People open the doors of a delivery robot's cabinet by hand once they are unlocked. The robot passes close to people and door frames, so the grip may not stand out from the door.

Datum: the grip's centre, on the door's outer face; x toward the hinge.

- Door skin: 1 mm steel, with an opening of 18.8 x 51.8 mm, long side upright, corner radius 6.4.
- Behind the skin, the door's edge flange lies at x -19.5 and a glazing strip at x 10. The door is 18 mm deep.
- A fingertip must find a hold toward the meeting edge, at x negative.
- Pull: 115 N at most; above that the robot itself starts to tip, even with its full load of 20 kg.
- No sight into the door's inside, no sharp edges, no fastener outside.
- Indoors, handled all day. 400 a year.

A grip that may not stand out has to be a cup with an undercut for the fingertip. At 400 a year I print it in PA12 powder: the undercut needs no slide in a mould, and the nylon is tough and pleasant to touch.

The front, 18 x 51 mm, fills the opening flush, with 0.4 mm of play all round. Behind the skin the body widens to 26.5 x 61. It reaches 8 mm beyond the front toward the meeting edge and 5 at each end, but only 0.5 toward the glazing strip, where there is no room.

This wide part also settles the strength. The fingertip pulls on the rim from behind, and the rim presses on the inside of the steel skin. So the 115 N go into the door by contact, and the adhesive only keeps the cup in place.

The mouth is 15 x 48 mm and the cup 13.5 deep, with the undercut running 8 mm behind the rim. Walls and back are about 1.5 mm, and the closed back hides the door's inside.

The mouth's edges have a radius of 1 mm, in front and behind. Square ones would miss the need for no sharp edges, just where the fingertip pulls. The lip is 2.5 mm thick there, so 0.5 stays straight between the two radii. Toward the glazing strip, where there is hardly any lip, the rear radius runs out into the cup's wall.

The model, in FreeCAD:

```python
"""Pull. A flush cup; the fingertip hooks behind its rim, toward -x."""

import FreeCAD as App
import Part
from FreeCAD import Vector

SKIN = 1
PULL = (18, 51)
PULL_R = 6
PULL_DEPTH = 15
PULL_WALL = 1.5
PULL_HOOK = 8
MOUTH_R = 1  # on the mouth's edges, in front and behind


def rounded_box(width, length, height, radius, x=0, z=0):
    """A box centred on (x, 0), standing on z, with its upright edges rounded."""
    box = Part.makeBox(width, length, height, Vector(x - width / 2, -length / 2, z))
    upright = [e for e in box.Edges if e.BoundBox.ZLength > height / 2]
    return box.makeFillet(radius, upright)


cup_width = PULL[0] + PULL_HOOK + 0.5
cup_length = PULL[1] + 10
cup_x = 0.5 - (PULL_HOOK + 0.5) / 2

# walls and back, open to the front
cup = rounded_box(cup_width, cup_length, PULL_DEPTH - SKIN, 3, cup_x, SKIN)
cup = cup.cut(rounded_box(cup_width - 2 * PULL_WALL, cup_length - 2 * PULL_WALL,
                          PULL_DEPTH - SKIN - PULL_WALL, PULL_WALL, cup_x, SKIN))

# the lip is rounded before the cup joins it
pull = rounded_box(PULL[0], PULL[1], SKIN, PULL_R)
pull = pull.fuse(rounded_box(cup_width, cup_length, PULL_WALL, 3, cup_x, SKIN)).removeSplitter()
pull = pull.cut(rounded_box(PULL[0] - 2 * PULL_WALL, PULL[1] - 2 * PULL_WALL,
                            SKIN + PULL_WALL, PULL_R - PULL_WALL)).removeSplitter()
# From the mouth's long edges the fillets run on round its corners
mouth_edges = [e for e in pull.Edges
               if abs(abs(e.CenterOfMass.x) - (PULL[0] / 2 - PULL_WALL)) < 1e-3
               and abs(e.CenterOfMass.y) < 1e-3]
pull = pull.makeFillet(MOUTH_R, mouth_edges)
pull = pull.fuse(cup).removeSplitter()

result = pull
Part.show(result)
```
